Design the rigid output gear of a strain wave reducer, with 202 internal teeth around a flexible 200-tooth gear of 0.3 module whose tips, 62.4 mm in diameter when round, are pushed 0.3 mm out at two opposite places and 0.3 mm in between them. Taking the face on the output bearing as zero, the flexible teeth reach from -1.5 to 11.5 mm; the bearing ring below offers a 66 mm bore, 4.5 mm deep, with an O-ring around its mouth out to 70 mm; and a cover seats at 11 mm with an 85 mm rim, sealed by a 66 mm O-ring of 1.5 mm cord. Sixteen M4 and four M3 screws on a 77 mm circle pass through and clamp the stack, which carries up to 283 N m in grease; cost matters at 5,000 a year, and the shop has no gear shaper.

With no shaper, the teeth are broached, so the toothed bore runs straight through. Ductile iron suits this: it cuts freely, runs well against steel in grease and comes as continuous-cast tube, which saves a forging.

The blank is bored to 62.2 mm. The broach brings the tips to 62.3 mm and the roots to 63.2 mm. The flexible teeth then engage 0.35 mm where pushed out and clear by 0.25 mm where drawn in. Chamfers of 0.7 mm, turned at both ends before broaching, lead the teeth together.

A spigot 4 mm long centres the gear in the bearing ring and stops 0.5 mm short of its floor, so the flat face seats first. The wall behind the roots is 1.4 mm there, inside the steel ring. Both pilots have 0.01 mm of play and are ground on a mandrel that grips the teeth, so they run true to the mesh. The upper face has the O-ring groove.

The model, in CadQuery:

```python
"""Circular spline."""

import math
import cadquery as cq

PILOT_PLAY = 0.01
BREAK = 0.3
INNER_CIRCLE, INNER_HOLES = 77, 16
MOUNT_HOLE = 4.5
SCREWS = 4
SCREW_HOLE = 3.4
GROOVE_WIDTH = 2
GROOVE_DEPTH = 1.15
SPLINE_O_RING = 66
SPLINE_TEETH = 202
SPLINE_TIP_D, SPLINE_ROOT_D = 62.3, 63.2
SPLINE_GAP = [(SPLINE_TIP_D, 0.51), (SPLINE_ROOT_D, 0.1)]  # diameter and width: the envelope of the bent flexspline's tooth
SPLINE_BORE, TOOTH_LEAD_IN = SPLINE_TIP_D - 0.1, 0.7  # before the teeth are cut
SPLINE_D, SPLINE_HEIGHT = 85, 11
SPIGOT_D = SPLINE_O_RING
SPIGOT_LENGTH = 4


def toothed(count, flank):
    """The corners of a toothed disc; flank lists (diameter, width) of one tooth from root to tip."""
    side = [(d / 2, math.degrees(math.asin(width / d))) for d, width in flank]
    tooth = [(radius, -angle) for radius, angle in side] + side[::-1]
    return [polar(radius, angle + 360 * k / count) for k in range(count) for radius, angle in tooth]


def polar(radius, angle):
    return radius * math.cos(math.radians(angle)), radius * math.sin(math.radians(angle))


spline = (
    cq.Workplane("XY")
    .circle((SPLINE_D - PILOT_PLAY) / 2)
    .extrude(SPLINE_HEIGHT)
    .faces("<Z")
    .workplane(origin=(0, 0, 0))
    .circle((SPIGOT_D - PILOT_PLAY) / 2)
    .extrude(SPIGOT_LENGTH)
    .faces("<Z")
    .workplane(origin=(0, 0, 0))
    .hole(SPLINE_BORE)
)
spline = spline.edges(cq.selectors.RadiusNthSelector(0)).chamfer(TOOTH_LEAD_IN)
spline = spline.edges(cq.selectors.RadiusNthSelector(-1)).chamfer(BREAK)
spline = spline.faces("<Z").edges(cq.selectors.RadiusNthSelector(-1)).chamfer(BREAK)

spline = (
    spline.faces(">Z")
    .workplane(origin=(0, 0, 0))
    .tag("top")
    .circle(SPLINE_O_RING / 2 + GROOVE_WIDTH)
    .circle(SPLINE_O_RING / 2)
    .cutBlind(-GROOVE_DEPTH)
    # The host's holes stand half a pitch off the unit's own screws.
    .workplaneFromTagged("top")
    .polarArray(INNER_CIRCLE / 2, 180 / INNER_HOLES, 360, INNER_HOLES)
    .hole(MOUNT_HOLE)
    .workplaneFromTagged("top")
    .polarArray(INNER_CIRCLE / 2, 0, 360, SCREWS)
    .hole(SCREW_HOLE)
)

teeth = (
    cq.Workplane("XY", origin=(0, 0, -SPIGOT_LENGTH))
    .polyline(toothed(SPLINE_TEETH, SPLINE_GAP))
    .close()
    .extrude(SPIGOT_LENGTH + SPLINE_HEIGHT)
)

result = spline.cut(teeth)
```
